This pin passes the tilting force of a pane from two links into the head of a glazing robot. It sits fixed in the reamed 20 mm hole of a 25 mm thick web. Measured from the web's middle, a link 10 mm thick is centred 19.5 mm to each side, turning on a 20 mm composite bush, with a 1.5 mm shim between it and the web. Shaft circlips DIN 471 for 20 mm keep the links on. The two links together press with up to 42 kN. Cheeks 80 mm apart enclose everything. The joint turns slowly and gets wet, and the works need 120 a year.

Each end is a short cantilever: 21 kN acts 8 mm outside the pressed length, and 168 N m on a 20 mm pin (785 mm³) gives 214 MPa. Quenched and tempered 42CrMo4, with a yield of 650 MPa or more, covers that with room for shocks.

The pin is turned, then ground in two sizes. The middle, 23 mm long at full size, is 20.03 mm and presses into the web, so the pin can't turn there and wear the hole. The journals are 19.97 mm to run in the bushes. Grooves of 19 mm diameter stand 49.4 mm apart, which leaves each link 0.7 mm of play and puts the notches outside the bending. Overall it is 57 mm long. Only the ends are zinc-plated, as plating would spoil the ground fits.

The part in build123d (millimetres):

```python
"""Crank pin."""

import functools
import math
from build123d import *

RUNNING_FIT, PRESS_FIT = 0.03, 0.03  # a ground journal is this much under its size (f7), a pressed one this much over
LINK_T = 10
LINK_X = 19.5
WEB_T = 25
JOINT_PIN_D = 20
piece = functools.cache


def contour(corners):
    """A closed wire through corners (u, v) or (u, v, radius)."""
    spots, edges, ends = [Vector(c[0], c[1]) for c in corners], [], []
    for k, corner in enumerate(corners):
        here = spots[k]
        back, on = (spots[k - 1] - here).normalized(), (spots[(k + 1) % len(spots)] - here).normalized()
        radius, half = corner[2] if len(corner) > 2 else 0, math.radians(back.get_angle(on)) / 2
        run = radius / math.tan(half)
        ends.append((here + back * run, here + (back + on).normalized() * (radius / math.sin(half) - radius) if radius else None, here + on * run))
    for (start, middle, end), (following, _, _) in zip(ends, ends[1:] + ends[:1]):
        if middle is not None:
            edges.append(Edge.make_three_point_arc(start, middle, end))
        if (following - end).length > 1e-6:
            edges.append(Edge.make_line(end, following))
    return Wire(edges)


def circle(d, u=0, v=0):
    return Wire.make_circle(d / 2, Plane((u, v, 0)))


def sketch(plane, outline, holes=()):
    """A face on a plane. The outline is a diameter or a list of corners; a hole is (d, u, v) or a list of corners."""
    outer = contour(outline) if isinstance(outline, list) else circle(outline)
    inner = [contour(h) if isinstance(h, list) else circle(*h) for h in holes]
    face = Face(outer, inner)
    return plane * (face if face.normal_at().Z > 0 else -face)


def half_section(*corners):
    """What is revolved about z: corners (radius, z)."""
    return sketch(Plane.XZ, list(corners))


def turned(*corners):
    revolve(half_section(*corners), Axis.Z)


def grooved_pin(grip, seat=0):
    """A ground pin for two circlips DIN 471 20 x 1.2 (groove 19 x 1.3), grip apart; its middle may be a seat to press in."""
    r, a = (JOINT_PIN_D - RUNNING_FIT) / 2, grip / 2
    half = [((JOINT_PIN_D + PRESS_FIT) / 2, seat / 2 - 1), (r, seat / 2)] * bool(seat) + [(r, a), (9.5, a), (9.5, a + 1.3), (r, a + 1.3), (r, a + 3.2), (r - 0.6, a + 3.8), (0, a + 3.8)]
    turned(*half, *((u, -v) for u, v in half[::-1]))


CRANK_GRIP = 2 * LINK_X + LINK_T + 0.4


@piece
def make_crank_pin():
    with BuildPart() as pin:
        grooved_pin(CRANK_GRIP, WEB_T)
    return pin.part


result = make_crank_pin()
```
